Behind the face of a humanoid robot's head sit a lidar and a depth camera that must see out while people don't see in. From the head's nodding axis, the opening in the 2.5 mm face shell has half widths of 33 mm at -40, 59 at +8, 76 at +90 and 64 at +114, with 18 mm corners, and on the centreline the shell's surface there lies about 97 to 116 mm ahead. The lidar looks out from 99 mm ahead at heights of 44 to 98, over 120 x 90 degrees; the camera, 90 mm wide, from 86.5 ahead at 13 to 38; a lit display of 58 x 48 mm, centred 8 mm below the axis with its flat front 102 ahead, must stay readable. Fifty a year, dusty halls.

The visor has to be clear, doubly curved and free of tooling at 50 a year. Thermoforming would need a mould, so it is printed in clear resin, tinted so that infrared passes, and polished on both sides, because a rough surface would scatter the lidar's beam.

Its outside continues the head's own surface, so it lies flush in the face shell. The outline follows the opening with 0.5 mm of gap all round. Over some 150 mm a printed PA12 shell strays by about 0.45 mm and a resin print by 0.3, together nearly 0.4 a side, so with a gap of 0.1 the pane might not go in; 0.5 leaves room for the shell's paint too, and the adhesive fills it. The wall is 2.5 mm like the shell's, and the inside runs parallel to the outside, so the pane acts as a window and hardly as a lens.

One pane covers both sensors, so no seam crosses the lidar's view. The camera, with its lenses at mid-height, meets the upper edge of the display's opening 24 degrees below level; if its view is more than 48 degrees high, it loses the foot of its picture. This is still open. Only moving the display and its opening down together cures it: 3 mm would clear a view of about 60 degrees and leave 4 mm of pane below. The brief puts the display 8 mm below the axis, so that choice is the lead engineer's, and until then the opening stays where the display is. The display would look dim behind the dark tint. It therefore gets an opening of its own, into which it is bonded at the bottom and the sides. This measures 58.6 x 48.6 mm, 0.3 a side, because the print and the display may each be 0.2 mm out, together 0.2 a side, and 0.1 might not let the display in. Along the top the pane leans away ahead of the display's flat front, which alone would leave a slit of up to 2.8 mm open to the dust. A bead of black silicone 3 mm wide and 4 mm high closes it, laid from the front on the display's upper margin and against the pane's edge above it.

The part in FreeCAD (millimetres):

```python
"""Visor."""

import math
import FreeCAD as App
import Part
from FreeCAD import Vector


def sin(degrees):
    return math.sin(math.radians(degrees))


def cos(degrees):
    return math.cos(math.radians(degrees))


WALL = 2.5


def rounded_of(corners, radius):
    """A polygon of (x, z) points with its corners rounded."""
    arcs = []
    for before, here, after in zip(corners[-1:] + corners[:-1], corners, corners[1:] + corners[:1]):
        p = Vector(here[0], 0, here[1])
        u, v = ((Vector(q[0], 0, q[1]) - p).normalize() for q in (before, after))
        half = u.getAngle(v) / 2
        back = radius / math.tan(half)
        middle = p + (u + v).normalize() * (radius / math.sin(half) - radius)
        arcs.append((p + u * back, middle, p + v * back))
    edges = []
    for (a, middle, b), (c, _, _) in zip(arcs, arcs[1:] + arcs[:1]):
        edges.append(Part.Arc(a, middle, b).toShape())
        edges.append(Part.LineSegment(b, c).toShape())
    return Part.Face(Part.Wire(edges))


def slab(face, start, end):
    """The outline, extruded toward the front (-Y) from one distance to another."""
    return face.translated(Vector(0, -start, 0)).extrude(Vector(0, start - end, 0))


def whole(half):
    """A symmetric outline from its right half, which is listed upward."""
    return half + [(-x, z) for x, z in reversed(half)]


def oblong(x0, y0, x1, y1, radius):
    return rounded_of([(x0, y0), (x1, y0), (x1, y1), (x0, y1)], radius)


def inset(corners, by):
    """An anticlockwise polygon moved inward."""
    moved = []
    for before, here, after in zip(corners[-1:] + corners[:-1], corners, corners[1:] + corners[:1]):
        u, v = ((Vector(*b) - Vector(*a)).normalize() for a, b in ((before, here), (here, after)))
        shift = Vector(-u.y - v.y, u.x + v.x, 0) * (by / (1 + u.dot(v)))
        moved.append((here[0] + shift.x, here[1] + shift.y))
    return moved


def superellipse(z, half, front, back, n):
    """A section across z; n: 2 an ellipse, 3 full."""
    turns = [k * 15 for k in range(24)]
    bend = lambda v: math.copysign(abs(v) ** (2 / n), v) if abs(v) > 1e-9 else 0
    points = [Vector(half * bend(sin(t)), (front + back) / 2 + (back - front) / 2 * bend(cos(t)), z) for t in turns]
    curve = Part.BSplineCurve()
    curve.interpolate(Points=points, PeriodicFlag=True, Parameters=[float(k) for k in range(25)])
    return Part.Wire([curve.toShape()])


def smooth(rows, wall=0):
    """A body along z through rows (z, half width, front, back, n); with a wall, the room inside it."""
    wires = []
    for k, (z, half, front, back, n) in enumerate(rows):
        a, b = rows[max(k - 1, 0)], rows[min(k + 1, len(rows) - 1)]
        slope = math.degrees(math.atan2(a[1] - b[1], b[0] - a[0]))
        wires.append(superellipse(z - wall * sin(slope), half - wall * cos(slope), front + wall * cos(slope), back - wall * cos(slope), n))
    return Part.makeLoft(wires, True, False, False, 8)


def domed(row, high):
    """Rows that close a body over that height."""
    z, half, front, back, n = row
    return [(z + high * sin(t), half * cos(t), (front + back) / 2 - (back - front) / 2 * cos(t), (front + back) / 2 + (back - front) / 2 * cos(t), n - (n - 2) * t / 120) for t in (14, 28, 42, 56, 70, 84)]


HEAD_ROWS = [(-66, 46, -78, 30, 2.5), (-46, 56, -94, 44, 2.5), (-26, 64, -101, 55, 2.5), (-6, 70, -104, 63, 2.5), (14, 76, -107, 70, 2.5), (34, 81, -109, 76, 2.5), (54, 85, -112, 81, 2.5), (74, 88, -115, 84, 2.5), (94, 89, -116, 85, 2.5)]
HEAD_ROWS += domed(HEAD_ROWS[-1], 70)
VISOR = whole([(33, -40), (59, 8), (76, 90), (64, 114)])
DISPLAY, DISPLAY_Z = (58, 48), -8
PANE_GAP, DISPLAY_GAP = 0.5, 0.3                      # a side, round the pane and round the display: more than the parts stray


def visor_window(by):
    return slab(rounded_of(inset(VISOR, by), 18 - by), 62, 200)


def display_body(grow):
    return slab(oblong(-DISPLAY[0] / 2 - grow, DISPLAY_Z - DISPLAY[1] / 2 - grow, DISPLAY[0] / 2 + grow, DISPLAY_Z + DISPLAY[1] / 2 + grow, 5 + grow), 87, 120)


def make_visor():
    part = smooth(HEAD_ROWS).common(visor_window(PANE_GAP))
    part = part.cut(smooth(HEAD_ROWS, WALL))
    # The display is bonded in at the bottom and the sides; a bead of silicone closes the top
    part = part.cut(display_body(DISPLAY_GAP))
    return part.removeSplitter()


result = make_visor()
Part.show(result)
```
